A damper strut on a helicopter's landing gear hangs from a cross beam by a 12 mm pin. This part holds one end of that pin, and a second one holds the other end.

The beam is steel box (S355), 40 mm wide and 60 mm high. Measured from its underside, the pin's axis is 30 mm below, running across the beam's width. The beam ends 40 mm outboard of the pin. The strut's eye is 39.6 mm wide and 30 mm across, and must swing freely.

In a sideways landing the strut pulls with 15 kN, half of it on each part. The pull points outboard and down, between 44 and 52 degrees below the horizontal. Salt spray and rain. 24 a year.

The beam is as wide as the strut's eye needs, so a flat plate on each side face makes the fork with no bending. I laser-cut it from 6 mm S355 and weld it to the beam.

The plate reaches 40 mm up the beam's side, which gives the weld length, and widens from 38 mm at the bottom to 64 mm at the top. The pull is slanted, so it bends the plate in its own plane. At the beam's lower edge it is 52 mm wide, and there I get 59 MPa of bending and 17 MPa of tension.

The pin presses on its hole with 7,500 / (12 x 6) = 104 MPa. At least 12.9 mm of metal remains round the 12.2 mm hole. Welding pulls plates out of line, so the laser cuts the hole at 11 mm, and it is drilled and reamed to 12.2 mm together with its partner's afterwards. The eye has only 0.4 mm of room between the plates, and the box itself may be 0.5 mm narrow. So both plates are welded against a 40 mm spacer, which stays between them below the beam until they are cold. The corners are rounded to 12 mm.

The part in OpenSCAD (millimetres):

```openscad
// Strut lug. The origin is on the pin's axis, 30 mm below the beam's underside; y points up, and z = 0 lies against the beam's side.

$fn = 96;

BEAM_Z = 830;
LUG = 6;
STRUT_TOP = [290, 770];
eps = 0.01;

// A polygon with rounded corners, extruded from low to high.
module prism(points, low, high, radius = 0) {
    translate([0, 0, low])
        linear_extrude(high - low)
            offset(r = radius)
                offset(delta = -radius)
                    polygon(points);
}

rise = BEAM_Z + 10 - STRUT_TOP[1];

difference() {
    prism([[-19, -19], [19, -19], [32, rise], [-32, rise]], 0, LUG, 12);
    translate([0, 0, -eps])
        cylinder(d = 12.2, h = LUG + 2 * eps);
}
```
